- Carries a robot's forearm on its elbow and holds three gear pairs in oil. Painted, washed down, 60 a year.
- Datum: rear face; x runs forward on the forearm's axis.
- Rear: a 240 mm motor plate, 15 thick, with a 189.9 spigot 4.5 long; behind it the elbow housing, with eight M8 threads on 214, each 13° off the upright and level lines. Plate and housing each have two 8 mm dowel holes on 216, straight up and down; the plate also has three 6.6 mm holes on 216, one at -y and the others 60° above and below +y.
- Gears: x = 12 to 56, sweeping 183 mm across. The last wheel's hub, 52 across, runs on to x = 80.
- A 35 mm shaft passes through: bearing 62 x 14 from x = 80, oil seal 52 x 7 from x = 96.
- Front, x = 180: forearm flange 184 across, spigot 115.9 and 6 long, eight M10 on 160.
- Bending moment: 2,450 N m at most.
- The motor plate must stay on the barrel while the barrel is off the elbow.
- Oil must be filled, checked and drained from outside.

The barrel is both oil case and structure, so it is one sand casting in A356, machined on all its fits.

The gears sweep 183, so their room is bored to 190. An 18 mm partition closes it at the front, and its hub takes bearing, spiral ring and seal in line. Beyond it the barrel is hollow again, to save weight.

A circlip with lugs would foul the last wheel: they are up to 7.3 high in a 65 groove and reach in to 65 - 2 × 7.3 = 50.4 mm, where the wheel's hub turns at 52. The bearing is therefore held by a spiral ring without lugs, made for the same groove and at most 5.5 wide. It reaches in to 65 - 2 × 5.5 = 54 mm and clears the hub by (54 - 52) / 2 = 1 mm. A ring with lugs must not go in.

Outside it is 240 to match the elbow, then necks to 184 for the forearm. Eight M8 x 100 screws go in from the front, seated 70 from the rear face, and clamp barrel and motor plate to the elbow together. The moment adds 4 × 2,450 / (8 × 0.214) = 5.7 kN to the hardest-pulled one. Three M6 threads in the rear face hold the plate when those are out, and two 8 mm dowels place it.

O-ring grooves seal both spigots. Three plug holes at x = 58 point up, sideways and down, for filling, level and draining.

The part in CadQuery (millimetres):

```python
"""Gear barrel. Houses the three spur pairs in their oil bath, and carries the forearm. Its rear face, the brief's x = 0, lies at x = 150 here."""

import math
import cadquery as cq

STOCK = 3
BOND = 0.03
PITCH = {3: 0.5, 4: 0.7, 5: 0.8, 6: 1, 8: 1.25, 10: 1.5, 12: 1.75, 16: 2, 20: 2.5}
CLEAR = {3: 3.4, 4: 4.5, 5: 5.5, 6: 6.6, 8: 9, 10: 11, 12: 13.5, 16: 17.5}
BEARINGS = {6700: (10, 15, 4), 6900: (10, 22, 6), 6704: (20, 27, 4), 6804: (20, 32, 7), 6807: (35, 47, 7), 6007: (35, 62, 14),
            6812: (60, 78, 10), 6817: (85, 110, 13), 6820: (100, 125, 13)}
CIRCLIPS = {20: (19, 1.2, 23), 22: (23, 1, 19), 62: (65, 2, 54)}  # DIN 471 and 472, by seat: groove, thickness, free edge at the ring's mean width; the groove for 62 takes a spiral ring without lugs
GROOVE = (2.6, 1.6)
BARREL_D, BARREL_X, BARREL_ROOM, BARREL_SEAT_X = 240, (150, 330), 190, 220
BARREL_HOLES = [(107 * math.cos(math.radians(a + b)), 107 * math.sin(math.radians(a + b))) for a in (0, 90, 180, 270) for b in (-13, 13)]
BARREL_WALL, BARREL_BEARING_X, BARREL_SEAL, BARREL_SEAL_X = (224, 256), 230, (40, 52, 7), 246  # closes the oil bath
BARREL_DOWEL, BARREL_DOWELS, BARREL_DOWEL_X = (8, 40), [(0, -108), (0, 108)], 122  # fast in the barrel, they clock the motor plate and then the housing
PLATE_BOLTS = (3, 216, 6)  # count, circle, m
OIL_X, OIL_PLUGS = 208, ((0, 0, 1), (0, -1, 0), (0, 0, -1))  # filler, level and drain; 0.8 l of gear oil VG 68
COLLAR_D = 184
COLLAR_PILOT = 116
COLLAR_BOLTS = (8, 160, 10)  # count, circle, m
CENTRE = [(0, 0)]


def polar(r, degrees):
    return r * math.cos(math.radians(degrees)), r * math.sin(math.radians(degrees))


def ring(bolts):
    count, circle, _ = bolts
    return [polar(circle / 2, 360 * (k + 0.5) / count) for k in range(count)]


def spin(corners):
    """Revolves corners (x, radius) about the x axis; a third number rounds that corner."""
    points = [c[:2] for c in corners]
    profile = cq.Sketch().polygon([*points, points[0]])
    for x, y, r in (c for c in corners if len(c) == 3):
        profile = profile.vertices(cq.selectors.NearestToPointSelector((x, y, 0))).fillet(r).reset()
    return cq.Workplane("XY").placeSketch(profile).revolve(360, (0, 0, 0), (1, 0, 0))


def bore(d, a, b, at=CENTRE):
    return cq.Workplane("YZ", origin=(a, 0, 0)).pushPoints(at).circle(d / 2).extrude(b - a)


def tap(m, mouth, end, at=CENTRE):
    """Blind tapped holes, drilled three pitches deeper than their thread."""
    drilled = end + math.copysign(3 * PITCH[m], end - mouth)
    return bore(m, mouth, end, at).union(bore(round(m - PITCH[m], 1), mouth, drilled, at))


def socket(d, mouth, floor, lead=0.5):
    """A bore that fits, with its lead-in chamfer."""
    return spin([(mouth, 0), (mouth, d / 2 + lead), (mouth + math.copysign(lead, floor - mouth), d / 2), (floor, d / 2), (floor, 0)])


def sealed_socket(d, mouth, floor):
    """A bore that fits, with the groove for an O-ring at its mouth."""
    ledge = mouth + math.copysign(GROOVE[1], floor - mouth)
    return bore(d + 2 * GROOVE[0], mouth, ledge).union(socket(d, ledge, floor))


(back, front), r, neck = BARREL_X, BARREL_D / 2, COLLAR_D / 2
_, outer, width = BEARINGS[6007]
wall, mouth = BARREL_WALL[1], COLLAR_PILOT / 2 - STOCK

# turned outside
barrel = spin([(back, 0), (front, 0), (front, neck - 1), (front - 1, neck), (304, neck, 8), (276, r, 40), (back + 1, r), (back, r - 1)])

# cast hollow in front of the wall
barrel = barrel.cut(spin([(wall, 0), (front, 0), (front, mouth), (302, mouth, 12), (272, 88, 12), (wall - 14, 88, 8), (wall - 14, 50), (wall, 38)]))

# gear room, bearing and seal
barrel = (
    barrel
    .cut(sealed_socket(BARREL_ROOM, back, BARREL_WALL[0]))
    .cut(socket(outer + BOND, BARREL_WALL[0], BARREL_BEARING_X + width))
    .cut(bore(CIRCLIPS[outer][0], BARREL_BEARING_X - CIRCLIPS[outer][1] - 0.1, BARREL_BEARING_X))
    .cut(socket(BARREL_SEAL[1], BARREL_BEARING_X + width, BARREL_SEAL_X + BARREL_SEAL[2]))
    .cut(bore(BARREL_SEAL[1] - 3, back, front))
)

# dowels and bolts of the motor plate
barrel = (
    barrel
    .cut(bore(BARREL_DOWEL[0], back, BARREL_DOWEL_X + BARREL_DOWEL[1] + 3, BARREL_DOWELS))
    .cut(tap(PLATE_BOLTS[2], back, back + 14, ring(PLATE_BOLTS)))
)

# oil plugs
for way in OIL_PLUGS:
    barrel = barrel.cut(cq.Workplane(cq.Plane((OIL_X, 0, 0), (1, 0, 0), way)).circle(10 / 2).extrude(r + 1))

# collar seat, and the screws that hold the barrel
barrel = (
    barrel
    .cut(sealed_socket(COLLAR_PILOT, front, front - 8))
    .cut(tap(COLLAR_BOLTS[2], front, front - 22, ring(COLLAR_BOLTS)))
    .cut(bore(CLEAR[8], back, front, BARREL_HOLES))
    .cut(bore(15, BARREL_SEAT_X, front, BARREL_HOLES))
)

result = barrel
```
